One pin joins a grapple jaw's four levers to the cylinder rod and two timing links.

- Datum: the jaw's middle plane. The levers have 60 mm holes and lie from 50 to 70 and from 170 to 190 mm on each side.
- The rod's eye is in the middle, and a link's eye sits in each outer gap. All have greased 60 mm bushes, 88 mm long.
- Loads: 236 kN from the rod; up to 140 kN from each link.
- A 6 mm keeper plate is screwed to one outer lever's outside face. Its straight edge lies 23 mm from the pin's axis. It must stop the pin from sliding and turning.
- The frame's sides are 241 mm from the middle.
- It goes in from one side, and has to come out again in a depot.
- A second place in the tool takes an identical pin, so 240 a year.

Bending governs. Half the rod's force, 118 kN, acts 38 mm from the middle of an inner lever, which makes 4.5 kNm. A 59.9 mm shank has a section modulus of 21,100 mm3, so that is 212 MPa. The links load the same pin, and the levers don't share evenly; the peak is estimated at 470 MPa and still to be tested. That calls for 42CrMo4.

The pin is straight, so it can be drifted out once the frame has been lifted off the jaws; inside the frame, only 39 mm is free beyond its tail. It is 392 mm long: 380 mm across the levers and a 12 mm tail for the keeper. A flat-bottomed slot across the tail, 7 mm wide and about 7 mm deep, takes the keeper's edge. It holds the pin endways and against turning, and no hole weakens the loaded length.

The pin is turned and slotted, then induction hardened and ground, so that the bushes wear before it does. Chamfers of 2 mm guide it through the seven bores.

CAD program (build123d, mm):

```python
"""Drive pin. Z runs along it from its plain end, so the jaw's middle plane is at z = 190; the keeper's slot is near the other end, on +X."""

from build123d import *

LEAD = 1                            # lead-in chamfer
EYE_BORE = 60
PIN_PLAY = 0.1
PIN_LEAD = 2
EYE_W = 96
EYE_GAP = 2
KEEPER_T = 6
KEEPER_EDGE = 23
PIN_TAIL = 12
CRANK_T = 20
INNER_CRANK = EYE_W / 2 + EYE_GAP                   # inner faces
OUTER_CRANK = INNER_CRANK + CRANK_T + EYE_W + 2 * EYE_GAP


def section(*points):
    """A half section (diameter, z) to revolve about Z."""
    with BuildSketch(Plane.XZ) as sketch:
        Polygon(*[(d / 2, z) for d, z in points], align=None)
    return sketch.sketch


def ends(d, length, lead=LEAD, start=0):
    """A round face with both its ends chamfered; a bore takes a negative lead."""
    return [(d - 2 * lead, start), (d, start + abs(lead)), (d, start + length - abs(lead)), (d - 2 * lead, start + length)]


def drilled(at, along, *steps):
    """The room of a hole from a point along a direction, in steps of (diameter, depth)."""
    with BuildPart(Plane(at, z_dir=along)) as room:
        for d, depth in steps:
            Cylinder(d / 2, depth, align=(Align.CENTER, Align.CENTER, Align.MIN))
    return room.part


DRIVE_PIN_L = 2 * (OUTER_CRANK + CRANK_T) + PIN_TAIL
bore = EYE_BORE
length = DRIVE_PIN_L
cross_holes = ()
cross_d = 0
slot = True

with BuildPart() as shank:
    revolve(section((0, 0), *ends(bore - PIN_PLAY, length, PIN_LEAD), (0, length)), Axis.Z)
    for z in cross_holes:
        add(drilled((0, -bore / 2, z), (0, 1, 0), (cross_d, bore)), mode=Mode.SUBTRACT)
    if slot:
        with BuildSketch(Plane.XZ):
            with Locations((KEEPER_EDGE - 0.2, length - PIN_TAIL + KEEPER_T / 2)):
                RectangleRounded(bore, KEEPER_T + 1, 0.5, align=(Align.MIN, Align.CENTER))
        extrude(amount=bore, both=True, mode=Mode.SUBTRACT)

result = shank.part
```
